- Joins a rover's camera mast to the lid of its front enclosure.
- Datum: the mast's axis and the lower edge of its panels; the lid lies 8 mm below.
- Mast: four 2 mm sheet panels leaning inward by 3.4 degrees, 110 mm over their outer faces at the lower edge. Each has two 4.5 mm holes, 40 mm either side of its middle and 9 mm up.
- Lid: threaded M5 posts under it, 76 mm ahead and 67 mm behind the axis, 50 mm to each side.
- A cable gland 22 mm high stands on the lid at the axis.
- A stub aerial with an M6 stud 8 mm long stands 77 mm ahead and 33 mm right. A grommet 13 mm across lies on the lid 70 mm ahead and 6 mm right.
- Load: 5 kg of cameras 450 mm up, on a 20-degree slope.
- Outdoors; two a year.

On the slope the cameras tip the mast with 5 x 9.81 x sin 20° x 0.45 m = 7.5 Nm. Across the 100 mm between the posts that is only 75 N, so stiffness and fit decide the shape.

An 8 mm base plate fills the gap to the lid, and a tapered plug 18 mm high rises inside the panels. The plug leans with them, so each panel lies flat on it and is held by two M4 screws.

A 90 mm bore clears the gland and removes almost half of the weight. It leaves about 7 mm of wall at the middle of each face and much more at 40 mm to the side, where the threads are.

The plate reaches 92 mm forward to carry the aerial, whose stud uses the full 8 mm of thread. A 14 mm hole clears the grommet. Milling from 6061 plate gives the taper and all the seats without welding.

CAD program (CadQuery, mm):

```python
"""Mast foot."""

import math
import cadquery as cq

LEFT, RIGHT = -1, 1
SIDES = (LEFT, RIGHT)
HOOD_TOP = 420
MAST_Z = (428, 714)
MAST_HALF = (55, 38)
PANEL_T = 2
LEAN = math.atan2(MAST_HALF[0] - MAST_HALF[1], MAST_Z[1] - MAST_Z[0])
PANEL_L = 286
PANEL_SCREWS = [(s * x, y) for x, y in ((40, 9), (22, PANEL_L - 9)) for s in SIDES]
PLUG_H = 18
MAST_FOOT, MAST_FOOT_Y = (-92, 78), 62
MAST_SCREWS = [(x, y) for x in (-76, 67) for y in (-50, 50)]
WHIP_AT = (-77, 33)
LEAD_AT = (-70, 6)
CLEAR = {3: 3.4, 4: 4.5, 5: 5.5, 6: 6.6, 8: 9}
THREAD_PITCH = {3: 0.5, 4: 0.7, 5: 0.8, 6: 1.0, 8: 1.25}


def tap(face, points, size, grip):
    """Blind threads for screws that go in by grip."""
    depth = math.ceil(grip + 3 * THREAD_PITCH[size] + 0.3)
    return cq.Workplane(face).pushPoints(points).circle(size / 2).extrude(depth)


def plug_half(z):
    return MAST_HALF[0] - z * math.tan(LEAN) - PANEL_T / math.cos(LEAN)


def mast_plug(height, screws):
    """A tapered block that the four panels are screwed to; z from the panels' lower edge."""
    size = 2 * plug_half(0)
    profile = cq.Sketch().rect(size, size).vertices().fillet(4)
    # drawn a little too tall, then trimmed to its height
    plug = (
        cq.Workplane("XY")
        .placeSketch(profile)
        .extrude(height + 1, taper=math.degrees(LEAN))
        .intersect(cq.Workplane("XY").box(2 * size, 2 * size, height, centered=(True, True, False)))
    )
    inward = cq.Vector(math.cos(LEAN), 0, -math.sin(LEAN))
    face = cq.Plane(
        origin=cq.Vector(-MAST_HALF[0], 0, 0) + inward * PANEL_T,
        xDir=(0, 1, 0),
        normal=inward,
    )
    threads = tap(face, screws, 4, 6)
    for k in range(4):
        plug = plug.cut(threads.rotate((0, 0, 0), (0, 0, 1), 90 * k))
    return plug


MAST_FOOT_T = MAST_Z[0] - HOOD_TOP

foot = (
    cq.Workplane("XY")
    .center(0, 0)
    .moveTo(sum(MAST_FOOT) / 2, 0)
    .rect(MAST_FOOT[1] - MAST_FOOT[0], 2 * MAST_FOOT_Y)
    .extrude(-MAST_FOOT_T)
    .edges("|Z")
    .fillet(4)
    .pushPoints(MAST_SCREWS)
    .hole(CLEAR[5])
    .pushPoints([WHIP_AT])
    .hole(6)
    .pushPoints([LEAD_AT])
    .hole(14)
)
bore = cq.Workplane("XY", origin=(0, 0, PLUG_H)).circle(90 / 2).extrude(-(PLUG_H + MAST_FOOT_T))

result = foot.union(mast_plug(PLUG_H, PANEL_SCREWS[:2])).cut(bore)
```
